A narrow computer stand beside a laboratory machine has four legs of 40 mm square steel tube, and short members join them in pairs at the front and at the back, low and high, across a clear 200 mm. Measured from the left leg's inner face, the two front members are also drawn to the machine by M8 screws at 27 and 147 mm, with heads 14 mm wide, which can be reached only from inside the stand. Someone leaning on the keyboard shelf loads each level with about 100 N; 240 members are needed a year, for indoor use.

Only half of these members are bolted to the machine, but I make all four alike. Eight unused holes in the back pair cost less than a second part to saw, store and mix up.

Square tube 40 x 40 x 2 mm in S235 matches the legs, so it is sawn to 200 mm and welded flush all round. 100 N in the middle of it gives 100 x 200/4 = 5 N m, about 1.5 MPa.

The M8 screw should clamp a single wall. A screw right through the tube would squeeze the 2 mm walls together and work loose. So the wall toward the machine has 9 mm holes, and the wall opposite has 16 mm holes in line with them, which let the 14 mm head and its key through. Both are drilled in one jig before welding. That places them only within each member, and an M8 screw has just 0.5 mm to spare each way in its 9 mm hole. So the front pair is bolted to a fixture with the machine's hole pattern while the stand is welded, and the holes of the low and high members then line up with the machine.

The model, in CadQuery:

```python
"""Station cross rail. The left leg's inner face is x = 548, so the screws 27 and 147 mm from it lie at x = 575 and 695.
-y looks toward the machine; y = 0 and z = 0 are the tube's centre line."""

import cadquery as cq

CLEAR = {2: 2.2, 2.5: 2.9, 3: 3.4, 4: 4.5, 5: 5.5, 6: 6.6, 8: 9}
TUBE, TUBE_WALL, TUBE_R = 40, 2, 4
HALF = TUBE / 2
ACCESS_D = 16
BAY_X = (528, 768)
LINK_X = (575, 695)


def square_bar(size, radius, span):
    return (
        cq.Workplane("YZ", origin=(span[0], 0, 0))
        .rect(size, size)
        .extrude(span[1] - span[0])
        .edges("|X")
        .fillet(radius)
    )


def square_tube(span):
    bore = square_bar(TUBE - 2 * TUBE_WALL, TUBE_R - TUBE_WALL, span)
    return square_bar(TUBE, TUBE_R, span).cut(bore)


def bolted_from_inside(tube, points):
    """M8 through the wall of a tube at the points; the head goes in through the far wall."""
    screws = cq.Workplane("XZ", origin=(0, -HALF, 0)).pushPoints(points).circle(CLEAR[8] / 2).extrude(-TUBE_WALL)
    access = cq.Workplane("XZ", origin=(0, HALF, 0)).pushPoints(points).circle(ACCESS_D / 2).extrude(TUBE_WALL)
    return tube.cut(screws).cut(access)


BAY_SPAN_X = (BAY_X[0] + HALF, BAY_X[1] - HALF)

rail = square_tube(BAY_SPAN_X)
rail = bolted_from_inside(rail, [(x, 0) for x in LINK_X])

result = rail
```
